A 6 kg steering gear motor stands upright in a narrow steel box, over the gears that it drives. It needs a support along each side wall; design that support. Two go into every machine, so 240 a year.

Take x and y from the large gear's axis, and z from the box floor.
- Wall: inner face at y = 57.
- Motor flange: underside at z = 54, 10 mm thick, reaching from x = 32.5 to 122. Two 9 mm holes on this side, at x = 52 and 108, y = 47.
- Large gear: 105 mm across its tips, between z = 18 and 48.
- Pinion: on the motor's axis at x = 77.5, 60 mm across its tips, at the same height. Its pitch circle is 55 mm across, its teeth have a pressure angle of 20°, and its lower end runs in a bush in the box floor.
- Peak motor torque: 250 N·m, taken by both supports together. They also take the teeth's sideways push on the pinion, less what the bush takes.
- The motor is fitted and removed from above.

The support has to stand between the wall and two turning gears. A plain block of 20 mm S355 flat bar fits: 80 long and 54 high, sawn and welded to the wall.

At 20 mm thick its inner face lies at y = 37, which leaves 7 mm to the pinion. It starts at x = 42, where its corner is 56 mm from the large gear's axis and clears the teeth by 3.5 mm.

Two M8 holes are tapped down from the top, so the motor's screws go in from above and need no nuts. They are threaded 18 mm deep; an M8 × 25 screw through the flange uses 15. With four screws about 55 mm from the motor's axis, the peak torque puts 250 / (4 × 0.055) = 1.1 kN on each. The teeth also push the pinion sideways with 250 / (0.0275 × cos 20°) = 9.7 kN. Even if the bush took none of it, that would add 2.4 kN a screw, so each has 3.5 kN at most. Use screws of class 10.9: tightened to 36 N·m they clamp with about 25 kN each, which holds 3.8 kN at a friction of 0.15.

The part in CadQuery (millimetres):

```python
"""Motor ledge. x is taken from the large gear's axis; y = 0 is the block's middle, which stands at y = 47 in the box, and z = 432 is the box floor."""

import cadquery as cq

PLATE = 12
HEAVY = 20
G14 = 13.16
PITCH = {3: 0.5, 4: 0.7, 5: 0.8, 6: 1, 8: 1.25, 10: 1.5, 12: 1.75, G14: 1.337, 16: 2, 20: 2.5, 22: 1.5, 40: 1.5}
CARRIER_Z = (420, 652)
HOUSING_Z = (265, CARRIER_Z[0] + PLATE)
LEDGE_X, LEDGE_TOP, LEDGE_SCREWS = (42, 122), 486, (52, 108)


def tapped(part, d, depth, *places):
    """Drills and taps blind holes down from places in the part at hand."""
    core, deep = round(d - PITCH[d], 1) / 2, depth + 3 * PITCH[d]
    cutter = (
        cq.Workplane("XZ")
        .polyline([(0, 0), (d / 2, 0), (d / 2, -depth), (core, -depth), (core, -deep), (0, -deep - 0.6 * core)])
        .close()
        .revolve(360, (0, 0), (0, 1))
    )
    for place in places:
        part = part.cut(cutter.translate(place))
    return part


ledge = cq.Workplane("XY", origin=(LEDGE_X[0], -HEAVY / 2, HOUSING_Z[1])).box(
    LEDGE_X[1] - LEDGE_X[0], HEAVY, LEDGE_TOP - HOUSING_Z[1], centered=False
)
ledge = tapped(ledge, 8, 18, *[(x, 0, LEDGE_TOP) for x in LEDGE_SCREWS])

result = ledge
```
